Right side wall of the cutting head. It holds the rotor's bearing housing, the cutter motor and an oil-filled chain case.

From the rotor's axis, (back, up) in mm:
- Housing: 64 pilot at (0, 0).
- Motor at (137, 66.8), on the inner face: 44.4 pilot, four M10 at 41.3 radius, on the diagonals. It must slide 1 forward and 4 back along the chain, which rises 26°.
- Case flange, outer corners: (-45, 148), (15, 202), (101, 202), (223, 124), (231, 49), (136, -82). M5 screws from outside: (-17, 145), (25, 184), (75, 184), (130, 167), (173, 139), (215, 110), (205, 28), (147, -52). M6 stay screw, same way: (-20, 76). M6 from inside: (59, -63), (-75, -63).
- Oil level: 10 below the axis.
- Head's roof underside at 116, floor underside at -82, back wall's rear face at 81.
- Screen's back: a plane 88 ahead at the axis's height, leaning back at 60° to the floor.

Chain pull 4.4 kN. Submerged. 20 a year.

One flat plate can be the head's wall, the motor's mount and the back of the chain case, which saves a separate gearbox plate. I cut it by laser from 6 mm 304, since it is welded to roof, floor and back wall and stands in sewage.

The outline follows the case's flange, so the gasket is backed all round, and runs on behind the head to carry the motor. The front edge is parallel to the screen and stays 7 mm behind it.

The motor's pilot and bolts sit in slots along the chain's run. Four millimetres of travel on 152 mm of centre distance takes up 2.6% of wear, without a tensioner in the oil.

The case's outer screws go into threads in the plate, so no nuts stand inside the head. The two foot screws come from inside and get clearance holes. Two M8 x 1 plugs, for level and drain, sit behind the back wall, where they can be reached with the case closed.

The part in CadQuery (millimetres):

```python
"""Drive cheek.

x runs back and y up, from the pivot on which the robot lifts the head; the rotor's axis lies at (-955, -110).
z = 0 is the outer face, toward the chain case.
"""

import math
import cadquery as cq

CLEAR = {3: 3.4, 4: 4.5, 5: 5.5, 6: 6.6, 8: 9, 10: 11, 12: 13.5}
OIL_PLUG = (8, 1)
CHEEK_T = 6
SHELL_T = 6
ROOF_Z = 12
BOTTOM_Z = -192
SCREEN_TOP, SCREEN_SLOPE = (-1007, ROOF_Z), 60
CASE_RIM = [(-1000, 38), (-940, 92), (-854, 92), (-732, 14), (-724, -61), (-819, BOTTOM_Z)]
CASE_SCREWS = [(-972, 35), (-930, 74), (-880, 74), (-825, 57), (-782, 29), (-740, 0), (-750, -82), (-808, -162)]
CASE_STAY = (-975, -34)
CASE_FRONT = 37
CASE_POSTS = [(-896, -173), (-1030, -173)]
CASE_PLUGS = [(-840, -120), (-860, -172)]  # oil level and drain
ROTOR = (-955, -110)
HOUSING_PILOT = 64
CHAIN_PITCH = 25.4
CHAIN_LINKS = 24
CHAIN_TEETH = 12
CHAIN_C, CHAIN_SLOPE = (CHAIN_LINKS - CHAIN_TEETH) / 2 * CHAIN_PITCH, 26
CHAIN_SLOTS = (-1, 4)
CUTTER_MOTOR = (ROTOR[0] + CHAIN_C * math.cos(math.radians(CHAIN_SLOPE)), ROTOR[1] + CHAIN_C * math.sin(math.radians(CHAIN_SLOPE)))
CUTTER_PILOT = 44.4
CUTTER_BOLT_R = 41.3


def polar(r, angle, centre=(0, 0)):
    return centre[0] + r * math.cos(math.radians(angle)), centre[1] + r * math.sin(math.radians(angle))


def bolt_circle(r, count, start=0, centre=(0, 0)):
    return [polar(r, start + 360 * k / count, centre) for k in range(count)]


def on_screen(down, deep):
    """The point (back, up) that lies so far down the screen's face and so deep behind it."""
    return polar(deep, SCREEN_SLOPE - 90, polar(-down, SCREEN_SLOPE, SCREEN_TOP))


def screen_at(z, deep):
    """The point at height z, so deep behind the screen's face."""
    return on_screen((on_screen(0, deep)[1] - z) / math.sin(math.radians(SCREEN_SLOPE)), deep)


CUTTER_BOLTS = bolt_circle(CUTTER_BOLT_R, 4, 45, CUTTER_MOTOR)


def at_rim_corner(edge):
    c = edge.Center()
    return any(math.dist((c.x, c.y), corner) < 0.01 for corner in CASE_RIM)


def cheek_blank():
    under_roof = ROOF_Z - SHELL_T
    return (
        cq.Workplane("XY")
        .polyline([*CASE_RIM, screen_at(BOTTOM_Z, CASE_FRONT), screen_at(under_roof, CASE_FRONT), (CASE_RIM[0][0], under_roof)])
        .close()
        .extrude(CHEEK_T)
        .edges("|Z")
        .filter(at_rim_corner)
        .fillet(8)
    )


def motor_slots(points, d):
    """Cutters for slots along the chain's run."""
    return (
        cq.Workplane("XY")
        .pushPoints([polar(sum(CHAIN_SLOTS) / 2, CHAIN_SLOPE, at) for at in points])
        .slot2D(CHAIN_SLOTS[1] - CHAIN_SLOTS[0] + d, d, CHAIN_SLOPE)
        .extrude(CHEEK_T)
    )


result = (
    cheek_blank()
    .cut(motor_slots([CUTTER_MOTOR], CUTTER_PILOT + 0.6))
    .cut(motor_slots(CUTTER_BOLTS, CLEAR[10] - 0.5))
    .faces(">Z")
    .workplane(origin=(0, 0, CHEEK_T))
    .pushPoints([ROTOR])
    .hole(HOUSING_PILOT + 0.3)
    .pushPoints(CASE_SCREWS)
    .hole(5)
    .pushPoints([CASE_STAY])
    .hole(6)
    .pushPoints(CASE_POSTS)
    .hole(CLEAR[6])
    .pushPoints(CASE_PLUGS)
    .hole(OIL_PLUG[0])
)
```
